Forty-two magnets of an outer-rotor motor need something behind them that closes their magnetic circuit and holds them against 1,680 rpm.

Take the shoulder of the rotor's aluminium disc as z = 0. Above it the disc has a round seat of 75.1 diameter, 5 high; its top 1.5 is slotted into teeth, and the magnets' lower ends stand between them. The magnets are bonded from z 3.5 to 17.5, with their backs at 37.5 radius, north and south in turn. Each is 4.4 wide, 2 thick, and gives about 1 T at its face. Peak torque is 4.63 N m.

A fixed sheet stands outside, 40 from the axis at its nearest, and we want at least 1 of running gap. Fixed screw heads hang down to z 19.3. The rotor reaches 90 °C in dry air. Inertia should stay low. Quantity: 1,000 a year.

The circuit needs iron, and plain S235 carries flux well at little cost. The shape is a ring, turned from tube and blackened against rust.

Half of each magnet's flux turns into the ring on either side: 2.2 mm at 1 T. A wall of 1.3 carries it at 2.2 / 1.3 = 1.7 T. That is high for mild steel, but a thicker wall adds weight at the largest radius and eats the running gap. With 77.6 outside, 1.2 is left to the fixed sheet.

The bore is 75, 0.1 under the disc's seat. Warmed by 150 K the ring opens by 75 × 0.000012 × 150 = 0.135, drops over the seat and shrinks tight. When the rotor warms, the aluminium inside grows more than the steel, so the grip rises.

It is 17.5 long: 3.5 below the magnets, then level with their upper ends. Both ends are chamfered 0.3.

CAD program (OpenSCAD, mm):

```openscad
// Rotor yoke.

$fn = 360;

SEAM = 0.3;  // chamfer at both ends, inside and outside
STATOR_D = 70;
AIR_GAP = 0.5;
MAGNET_T = 2;
YOKE_D = 77.6;
YOKE_H = 17.5;
YOKE_BORE = STATOR_D + 2 * (AIR_GAP + MAGNET_T);

// Plain ring, with all four edges chamfered.
module sleeve(bore, outside, height, edge) {
    ri = bore / 2;
    ro = outside / 2;
    rotate_extrude()
        polygon([
            [ri + edge, 0],
            [ro - edge, 0],
            [ro, edge],
            [ro, height - edge],
            [ro - edge, height],
            [ri + edge, height],
            [ri, height - edge],
            [ri, edge]
        ]);
}

sleeve(YOKE_BORE, YOKE_D, YOKE_H, SEAM);
```
